The rotating output of a planetary reducer: it holds three planets and drives the customer's link. Depths run from the output face.

- Link: ISO 9409-1 pattern, with 40 h7 pilot, 20 H7 recess, seven M5 and one 5 H7 dowel hole on 31.5.
- Shaft seal on 40 mm, 4 to 10 deep.
- Bearings: 45 bore, 11.5 to 18.5; 40 bore, 34.5 to 41.5, on a 0.8 shim, held by an M40 × 1 nut ending at 46.5.
- Planets: at radius 15.39, 120° apart, centred 25.8 deep; 25.1 across, 14 thick with washers. Each turns on a 6 m6 pin, 32 long.
- From the tail enter a 20 mm thread to 45.8, a 13 mm hub to 39 and a 7.7 mm sun to 20.3.
- Load: 81 N m in a stop, 1,754 N a pin; 1,500 N radial at the face.
- Grease must stay in. 1,200 a year.

One piece of 42CrMo4 bar avoids a joint between the planets' two cheeks. It is turned, then three windows are milled from the side, 26.5 mm wide and 14.2 mm high. They leave 0.5 to 0.7 mm beside each planet and 0.2 mm of end float.

Pins sit in both cheeks, in holes reamed to 5.99 mm from the tail so that every m6 pin is tight. Under the rear bearing only 1.6 mm of wall would remain, and a tight pin would swell it. The holes are opened to 6.1 mm under most of it, leaving a 2.5 mm seat beside the window; it sees about 60 MPa in a stop.

A 16 mm bore from the tail takes hub and sun, with its mouth chamfered to 22 mm for the thread. It ends blind, as do all the holes in the output face, so no grease passes. Journals are ground up to undercut shoulders, and the seal track is hardened.

The model, in FreeCAD:

```python
"""Carrier."""

import math
import FreeCAD as App
import Part
from FreeCAD import Vector

EDGE = 0.3  # broken edges
LEAD_IN = 0.5  # at pilots, seats and shaft ends
SEAT_PRESS = 0.005  # interference at both bearing journals, k5
RELIEF_W, RELIEF_DEPTH = 2, 0.75  # behind the thread of a bearing's nut
THREAD_CHAMFER = 0.7
UNDERCUT_W, UNDERCUT_DEPTH = 1.1, 0.2  # for the grinding wheel at a shoulder
PITCH = {3: 0.5, 4: 0.7, 5: 0.8}  # ISO 261 coarse threads
TAP_RUN_OUT = 3  # pitches of drilled hole under a thread
DRILL_POINT = 140
MODULE = 0.5  # normal, DIN 780
HELIX = 13  # sun left hand, planets and ring right hand
SUN_TEETH = 12
PLANET_TEETH = 48
PLANETS = 3
PLANET_W = 13
FACE_MODULE = MODULE / math.cos(math.radians(HELIX))
ORBIT_R = FACE_MODULE * (SUN_TEETH + PLANET_TEETH) / 2
FRONT_BORE = 45
REAR_BORE = 40
BEARING_W = 7  # both
ADAPTER_H = 20
COVER_H = 24.5
HOUSING_H = 35
FRONT_SEAT_AT = 19.5
OUTPUT_D, OUTPUT_PROUD = 40, 3  # h7
RECESS_D, RECESS_DEPTH = 20, 8  # H7
OUTPUT_PCD, OUTPUT_PLACES, OUTPUT_THREAD = 31.5, 8, 5
OUTPUT_THREAD_DEPTH = 7
OUTPUT_DOWEL_D = 5  # H7
OUTPUT_DOWEL_DEPTH = 7
CARRIER_L = 46
COLLAR_D, COLLAR_T = 48, 1.5
CAGE_D = 44
RELIEF_UNDER = 1.5  # how far its thread's relief lies under the rear bearing
CHEEK_D, CHEEK_T = 44.8, 0.8  # the rim under the windows, whose chamfer leads the planets in
SUN_ROOM_D, SUN_ROOM_MOUTH_D = 16, 22  # the chamfer clears the end of the hub's thread
END_ROOM = 1  # of the sun's room beyond the windows
WINDOW_W, WINDOW_R, WINDOW_FLOOR = 26.5, 3.5, 3.5  # the floor is measured from the axis
WINDOW_BELOW = 0.2  # the front bearing
PLANET_FLOAT = 0.2  # more than window, planet and washers stray together
PIN_D = 6
PIN_HOLE_D = PIN_D - 0.01  # reamed under size, so that every m6 pin is tight in the carrier
PIN_RELIEF_D, PIN_SEAT_L = 6.1, 2.5  # the seat is what stays tight in the rear cheek, next to the window
PIN_HOLE_DEPTH = 34
WASHER_T = 0.5
WINDOW_H = PLANET_W + 2 * WASHER_T + PLANET_FLOAT
SHIM_T = 0.8
NUT_THREAD = 40
COVER_Z = ADAPTER_H
HOUSING_Z = COVER_Z + COVER_H
OUTPUT_Z = HOUSING_Z + HOUSING_H + OUTPUT_PROUD
FRONT_BEARING_Z = HOUSING_Z + FRONT_SEAT_AT
MESH_Z = FRONT_BEARING_Z - WINDOW_BELOW - WINDOW_H / 2
REAR_BEARING_Z = MESH_Z - WINDOW_H / 2 - CHEEK_T - SHIM_T - BEARING_W
COLLAR_AT = FRONT_BEARING_Z + BEARING_W - OUTPUT_Z
WINDOW_AT = MESH_Z - OUTPUT_Z
WINDOW_BOTTOM, WINDOW_TOP = WINDOW_AT - WINDOW_H / 2, WINDOW_AT + WINDOW_H / 2
CHEEK_AT = WINDOW_BOTTOM - CHEEK_T
JOURNAL_AT = REAR_BEARING_Z + RELIEF_UNDER - OUTPUT_Z
SUN_ROOM_DEPTH = CARRIER_L + WINDOW_TOP + END_ROOM
PIN_RELIEF_DEPTH = CARRIER_L + WINDOW_BOTTOM - PIN_SEAT_L


def polar(radius, angle):
    return radius * math.cos(math.radians(angle)), radius * math.sin(math.radians(angle))


def circle_places(pcd, count, start=0):
    return [polar(pcd / 2, start + 360 * k / count) for k in range(count)]


def chamfered(corners):
    """An outline of (diameter, z) or (diameter, z, chamfer) corners, as points on the XZ plane."""
    plain, points = [Vector(c[0] / 2, 0, c[1]) for c in corners], []
    for k, (corner, here) in enumerate(zip(corners, plain)):
        neighbours = (plain[k - 1], plain[(k + 1) % len(plain)])
        points += [here + (other - here).normalize() * corner[2] for other in neighbours] if len(corner) > 2 else [here]
    return points


def revolved(*corners):
    """A round piece, from the corners of its half section."""
    points = chamfered(corners)
    section = Part.Face(Part.makePolygon(points + points[:1]))
    return section.revolve(Vector(0, 0, 0), Vector(0, 0, 1), 360)


def undercut(d, shoulder, way, bore=False):
    """The corners of a grinding undercut, from a seat that lies on the side way of its shoulder."""
    floor = d + 2 * UNDERCUT_DEPTH * (1 if bore else -1)
    return [(d, shoulder + way * UNDERCUT_W), (floor, shoulder + way * UNDERCUT_W), (floor, shoulder)]


def tap_drill(thread):
    return thread - PITCH[thread]


def tap_drill_depth(thread, depth):
    return depth + TAP_RUN_OUT * PITCH[thread]


def point_length(d):
    return d / 2 / math.tan(math.radians(DRILL_POINT / 2))


def blind_hole(d, depth, mouth=EDGE):
    """A drilled hole from z = 0 down, with its chamfer and the drill's point."""
    return revolved((0, 0), (d + 2 * mouth, 0), (d, -mouth), (d, -depth), (0, -depth - point_length(d)))


def tapped_hole(thread, depth):
    """A blind thread from z = 0 down, at its major diameter, over the rest of the drilled hole."""
    core, floor = tap_drill(thread), -tap_drill_depth(thread, depth)
    return revolved((0, 0), (thread, 0), (thread, -depth), (core, -depth), (core, floor), (0, floor - point_length(core)))


def pin_hole():
    """A pin's hole from z = 0 up, with its chamfer and the relief before its seat."""
    return revolved(
        (0, 0), (PIN_RELIEF_D + 2 * EDGE, 0), (PIN_RELIEF_D, EDGE), (PIN_RELIEF_D, PIN_RELIEF_DEPTH),
        (PIN_HOLE_D, PIN_RELIEF_DEPTH), (PIN_HOLE_D, PIN_HOLE_DEPTH), (0, PIN_HOLE_DEPTH))


OUTPUT_DOWEL_PLACE, *OUTPUT_THREAD_PLACES = circle_places(OUTPUT_PCD, OUTPUT_PLACES)
PLANET_ANGLES = [360 * k / PLANETS for k in range(PLANETS)]
PLANET_PLACES = [polar(ORBIT_R, angle) for angle in PLANET_ANGLES]

front_d, rear_d, relief_d, relief_at = FRONT_BORE + SEAT_PRESS, REAR_BORE + SEAT_PRESS, NUT_THREAD - 2 * RELIEF_DEPTH, JOURNAL_AT - RELIEF_W
carrier = revolved(
    (0, -RECESS_DEPTH), (RECESS_D, -RECESS_DEPTH, LEAD_IN), (RECESS_D, 0, EDGE), (OUTPUT_D, 0, EDGE),
    *undercut(OUTPUT_D, COLLAR_AT + COLLAR_T, 1), (COLLAR_D, COLLAR_AT + COLLAR_T, EDGE), (COLLAR_D, COLLAR_AT),
    *reversed(undercut(front_d, COLLAR_AT, -1)), (front_d, WINDOW_TOP + (front_d - CAGE_D) / 2), (CAGE_D, WINDOW_TOP),
    (CAGE_D, WINDOW_BOTTOM), (CHEEK_D, WINDOW_BOTTOM - (CHEEK_D - CAGE_D) / 2), (CHEEK_D, CHEEK_AT),
    *reversed(undercut(rear_d, CHEEK_AT, -1)), (rear_d, JOURNAL_AT, EDGE), (relief_d, JOURNAL_AT), (relief_d, relief_at),
    (NUT_THREAD, relief_at), (NUT_THREAD, -CARRIER_L, THREAD_CHAMFER),
    (SUN_ROOM_D, -CARRIER_L, (SUN_ROOM_MOUTH_D - SUN_ROOM_D) / 2), (SUN_ROOM_D, SUN_ROOM_DEPTH - CARRIER_L), (0, SUN_ROOM_DEPTH - CARRIER_L))

window = Part.makeBox(CAGE_D / 2, WINDOW_W, WINDOW_H, Vector(WINDOW_FLOOR, -WINDOW_W / 2, WINDOW_BOTTOM))
window = window.makeFillet(WINDOW_R, [e for e in window.Edges if abs(e.Length - CAGE_D / 2) < 1e-6])
for angle in PLANET_ANGLES:
    carrier = carrier.cut(window.rotated(Vector(0, 0, 0), Vector(0, 0, 1), angle))
carrier = carrier.removeSplitter()

pin = pin_hole()
for x, y in PLANET_PLACES:
    carrier = carrier.cut(pin.translated(Vector(x, y, -CARRIER_L)))
thread = tapped_hole(OUTPUT_THREAD, OUTPUT_THREAD_DEPTH)
for x, y in OUTPUT_THREAD_PLACES:
    carrier = carrier.cut(thread.translated(Vector(x, y, 0)))
dowel = blind_hole(OUTPUT_DOWEL_D, OUTPUT_DOWEL_DEPTH, LEAD_IN)
carrier = carrier.cut(dowel.translated(Vector(*OUTPUT_DOWEL_PLACE, 0)))

result = carrier.removeSplitter()
Part.show(result)
```
